- Sits between a robot joint's gear and its motor. It keeps grease out of the motor and centres the motor's case.
- Datum: the rear face of the fixed gear ring, measured toward the motor.
- Gear side: the ring is 110 mm across. The housing's 110.02 mm bore reaches 3 mm past it. A turning cup, 81.3 mm across, ends level with the datum and must not rub.
- Through the middle: a 55 mm hub at up to 1,500 rpm, with a 55 × 63 × 5 mm shaft seal.
- Motor side: the case bears at 7 mm. It is 110 mm across, with an 85.05 mm bore. Inside it the motor's winding, 80.5 mm across, comes to 8.5 mm.
- Twelve M5 screws on a 100 mm circle pass from case to housing.
- The joint's torque does not pass through this piece, but the screws' clamping force, which holds the gear ring against that torque, does.
- Quantity: 120 a year.

Without the joint's torque to carry, the cover has to seal, to centre and to pass on the screws' clamping force. At some 7 kN a screw, 84 kN press on about 3,300 mm², or about 25 N/mm², so 6061 aluminium is enough. Every working face is round about one axis, which makes it a turned part, cut from tube because the middle is open.

The rim is 109.93 mm across. It enters the housing's bore by 3 mm and so takes its centre from there. On the other side a spigot of 84.96 mm, 2 mm long, centres the motor case.

The seal sits in a 63 mm seat, 5 mm deep, against a 1 mm lip toward the motor. A recess 1 mm deep and 84.3 mm across keeps the face clear of the turning cup.

Twelve 5.5 mm holes let the M5 screws through, so the cover is clamped between its neighbours and needs no screws of its own.

The shaft seal stops grease only at the hub. The clamped faces have no O-ring, and if they were left dry, grease could creep between them and through the screw holes into the motor. Both faces of the cover therefore get a thin film of anaerobic flange sealant at assembly, of a grade that cures on aluminium. It goes on in an unbroken ring inside the screw holes, where each face has over 4 mm of width for it. The gear is already greased by then, so the faces are first wiped clean with solvent.

CAD program (CadQuery, mm):

```python
"""Gear cover. The brief's datum lies at z = -49, and the motor lies toward -z.
At assembly both clamped faces get a thin film of anaerobic flange sealant, inside the screw holes."""

import cadquery as cq

FIT = 0.04
PILOT_EASE = 0.07  # a spigot that the maker turns is so much under its size; the clamped faces beside it bear the load
LIP = 1
LARGE = dict(size=32, depth=56, stator=85, rotor=51, case_pcd=100, case_count=12, case_m=5)
SPLINE_D = 110
SPLINE_T = 14
SPLINE_Z = -35
INPUT_SEAL = (LARGE["rotor"] + 4, 63, 5)
LARGE["flexspline"] = round(2.54 * LARGE["size"], 1)

CLEAR = {2: 2.4, 2.5: 2.9, 3: 3.4, 4: 4.5, 5: 5.5, 6: 6.6, 8: 9}


def gear_cover_section():
    """It keeps the grease from the motor, and centres the motor case."""
    g, top, back = LARGE, SPLINE_Z - SPLINE_T, -LARGE["depth"]
    (shaft, seat, _), spigot, rim = INPUT_SEAL, g["stator"] - FIT, SPLINE_D - PILOT_EASE
    return [
        ((shaft + 3) / 2, back),
        ((g["stator"] - 3) / 2, back),
        ((g["stator"] - 3) / 2, back - 2),
        (spigot / 2 - 0.3, back - 2),
        (spigot / 2, back - 2 + 0.3),
        (spigot / 2, back),
        (rim / 2, back),
        (rim / 2, top - 0.5),
        (rim / 2 - 0.5, top),
        ((g["flexspline"] + 3) / 2, top),
        ((g["flexspline"] + 3) / 2, top - 1),
        (seat / 2 + 0.4, top - 1),
        (seat / 2, top - 1 - 0.4),
        (seat / 2, back + LIP),
        ((shaft + 3) / 2, back + LIP),
    ]


cover = cq.Workplane("XZ").polyline(gear_cover_section()).close().revolve(360, (0, 0), (0, 1))

case_screws = (
    cq.Workplane("XY", origin=(0, 0, -LARGE["depth"]))
    .polarArray(LARGE["case_pcd"] / 2, 180 / LARGE["case_count"], 360, LARGE["case_count"])
    .circle(CLEAR[LARGE["case_m"]] / 2)
    .extrude(SPLINE_Z + LARGE["depth"])
)

result = cover.cut(case_screws)
```
